- A finger on the back of a hand-held controller presses it, unseen, to work a switch inside.
- Datum: outer face of the controller's back cover on the button's axis, z outward.
- Cover: 1.2 mm thick, with a 7.3 mm hole.
- Behind it a space of 8.5 mm diameter is free down to z -2.9; below that only the switch's surroundings.
- Switch plunger: 2 mm diameter, face at z -3.9, 0.2 mm travel at 1.6 N.
- It should stand at least 3 mm proud, to be found by touch.
- A hard squeeze reaches 30 N.
- Fitted from inside, and captive once the cover is on.
- One per product, 150 a year.

The finger can't see this button, so it stands 4 mm out of the cover, with its rim rounded at 0.5 mm. The body is 7 mm in diameter and has 0.15 mm of play in its hole.

A flange of 8.2 mm diameter and 0.8 mm thickness keeps it in. At rest it hangs 0.3 mm below the cover, so the button sits on the switch and doesn't bind. Pressed by 0.2 mm, the flange reaches z -2.5, still 0.4 mm clear of the space's end.

A stem of 2.4 mm diameter ends at z -3.9 on the plunger. On the plunger's 2 mm face 30 N presses with 30 / 3.14 = 9.6 MPa, which is little for printed resin.

The button is round and works at any angle, so it needs no key against turning. Resin printing gives a smooth face, with the supports under the flange where nobody feels them.

The model, in build123d:

```python
"""Grip button."""

from functools import cache
from build123d import *

ON = (Align.CENTER, Align.CENTER, Align.MIN)
UNDER = (Align.CENTER, Align.CENTER, Align.MAX)
SHELL_H = 15
COVER_T = 1.2
KEY_FLANGE = 0.6
KEY_FLANGE_T = 0.8
KEY_RIM = 0.9
KEY_TAB = (1.2, 0.55)
KEY_FLOAT = 0.3  # each cap rests on its switch, so far off the wall
GRIP_D = 7
GRIP_H = 4
PAD_BOARD_Z = -8.6
SWITCH_H = 2.5


@cache
def make_key_cap(diameter, height, wall, reach, tab=False):
    """Origin on the outside of the wall; its stem reaches down to the switch."""
    with BuildPart() as cap:
        with Locations((0, 0, -wall)):
            Cylinder(diameter / 2, wall + height, align=ON)
            fillet(cap.edges().group_by(Axis.Z)[-1], 0.5)
            Cylinder(diameter / 2, KEY_FLOAT, align=UNDER)
        with Locations((0, 0, -wall - KEY_FLOAT)):
            Cylinder(diameter / 2 + KEY_FLANGE, KEY_FLANGE_T, align=UNDER)
            if tab:
                Box(diameter / 2 + KEY_TAB[1], KEY_TAB[0], KEY_FLOAT + wall + KEY_RIM, align=(Align.MIN, Align.CENTER, Align.MIN))
        Cylinder(1.2, reach, align=UNDER)
    return cap.part


result = make_key_cap(GRIP_D, GRIP_H, COVER_T, SHELL_H + PAD_BOARD_Z - SWITCH_H)
```
